Six legs carry a motion platform, and each one hinges at its foot on a pin. Design the leg's half of that hinge, 240 a year.

Datum: the pin's axis, z up the leg.

- **Tongue:** the spindle's tongue is 41.0 mm thick over its bronze washers and rounded to a 36 mm radius about the pin. It swings from 32 to 91 degrees off the leg's line.
- **Pin:** 30 mm h6, with 72 mm between its head and its nut's shoulder.
- **Leg:** an end cap with an 80 mm recess, 5 mm deep, its floor at z 110. Four M10 × 25 screws come down through it on a 62 mm circle, at 45 degrees to the pin, and enter by 16 mm.
- **Room:** a cable elbow stands beside the part, 44 mm off the axis, just under the cap.

Load along the leg: 20.4 kN either way in service; once, in a runaway, 84 kN push or 73 kN pull.

The hinge must survive a runaway's 73 kN pull. A bar of 42CrMo4 is turned to 82 mm, then slotted, bored and tapped.

- **Slot:** 41.2 mm wide, which leaves the washers 0.2 mm of play. It is 58 mm deep from the pin, 22 mm beyond the tongue's radius. Its mouth flares by up to 1.3 mm a side to lead the washers in; the half ball cuts off the rest of the 3 mm taper.
- **Cheeks:** flats 72 mm apart suit the pin and leave 15.4 mm each. Beside the pin hole both cheeks keep about 860 mm², so 73 kN gives 85 MPa.
- **Nose:** a half ball about the pin's centre.
- **Cap end:** a spigot 0.04 mm under 80 mm centres the part. Its end face seats in the recess, while the shoulder stays 1 mm clear, so only one face bears.
- **Threads:** four M10, 20 mm long. A pull of 73 kN puts 18 kN on each screw.

CAD program (FreeCAD, mm):

```python
"""Lower fork."""

import math
import FreeCAD as App
import Part
from FreeCAD import Vector

SLIP = 0.04
COARSE = {4: 0.7, 5: 0.8, 6: 1, 8: 1.25, 10: 1.5, 12: 1.75, 16: 2, 20: 2.5}
DOWN = Vector(0, 0, -1)


def sin(degrees):
    return math.sin(math.radians(degrees))


def cos(degrees):
    return math.cos(math.radians(degrees))


def polar(radius, angle, z=0):
    return Vector(radius * cos(angle), radius * sin(angle), z)


def tapped(at, along, d, length):
    pitch = COARSE[d]
    depth = length + math.ceil(2.5 * pitch)
    return [Part.makeCylinder((d - pitch) / 2, depth, at, along), Part.makeCylinder(d / 2, length, at, along)]


PIN_D = 30
FORK_D, FORK_FLATS, FORK_GAP, FORK_THROAT, FORK_FLAT_END, FORK_RADIUS = 82, 72, 41.2, 58, 36, 12
FORK_FLARE, FORK_FLARE_AT = 3, -30  # the slot's lead-in
CAP_AT = 105
FORK_SPIGOT_D, FORK_SPIGOT_L = 80, 5
FORK_SCREWS = [polar(31, 45 + 90 * k, CAP_AT + FORK_SPIGOT_L) for k in range(4)]


def half_section():
    r = FORK_D / 2
    spigot_r = (FORK_SPIGOT_D - SLIP) / 2
    top = CAP_AT + FORK_SPIGOT_L
    nose = Part.Arc(Vector(0, 0, -r), Vector(r * cos(45), 0, -r * sin(45)), Vector(r, 0, 0)).toShape()
    outline = Part.makePolygon([
        Vector(r, 0, 0),
        Vector(r, 0, CAP_AT - 1),
        Vector(spigot_r, 0, CAP_AT - 1),
        Vector(spigot_r, 0, top - 1),
        Vector(spigot_r - 1, 0, top),
        Vector(0, 0, top),
        Vector(0, 0, -r),
    ])
    return Part.Face(Part.Wire([nose] + outline.Edges))


def rounded_slot(y, top):
    """A bar along X, centred on y, with its upper face at top."""
    bar = Part.makeBox(2 * FORK_D, FORK_GAP, 2 * FORK_D, Vector(-FORK_D, y - FORK_GAP / 2, top - 2 * FORK_D))
    return bar.makeFillet(FORK_RADIUS, [e for e in bar.Edges if e.BoundBox.XLength > FORK_D])


piece = half_section().revolve(Vector(0, 0, 0), Vector(0, 0, 1), 360)

cutters = [rounded_slot(0, FORK_THROAT)]
cutters += [rounded_slot(side * (FORK_FLATS + FORK_GAP) / 2, FORK_FLAT_END) for side in (-1, 1)]

flare = Part.makePolygon([
    Vector(-FORK_D, -FORK_GAP / 2 - FORK_FLARE, -FORK_D / 2),
    Vector(-FORK_D, FORK_GAP / 2 + FORK_FLARE, -FORK_D / 2),
    Vector(-FORK_D, FORK_GAP / 2, FORK_FLARE_AT),
    Vector(-FORK_D, -FORK_GAP / 2, FORK_FLARE_AT),
    Vector(-FORK_D, -FORK_GAP / 2 - FORK_FLARE, -FORK_D / 2),
])
cutters.append(Part.Face(flare).extrude(Vector(2 * FORK_D, 0, 0)))

# pin bore, countersunk at both flats
cutters.append(Part.makeCylinder(PIN_D / 2, FORK_FLATS, Vector(0, -FORK_FLATS / 2, 0), Vector(0, 1, 0)))
sink = PIN_D + 2
for side in (-1, 1):
    cutters.append(Part.makeCone(sink / 2, 0, sink / 2, Vector(0, side * FORK_FLATS / 2, 0), Vector(0, -side, 0)))

for at in FORK_SCREWS:
    cutters += tapped(at, DOWN, 10, 20)

for cutter in cutters:
    piece = piece.cut(cutter)

result = piece
Part.show(result)
```
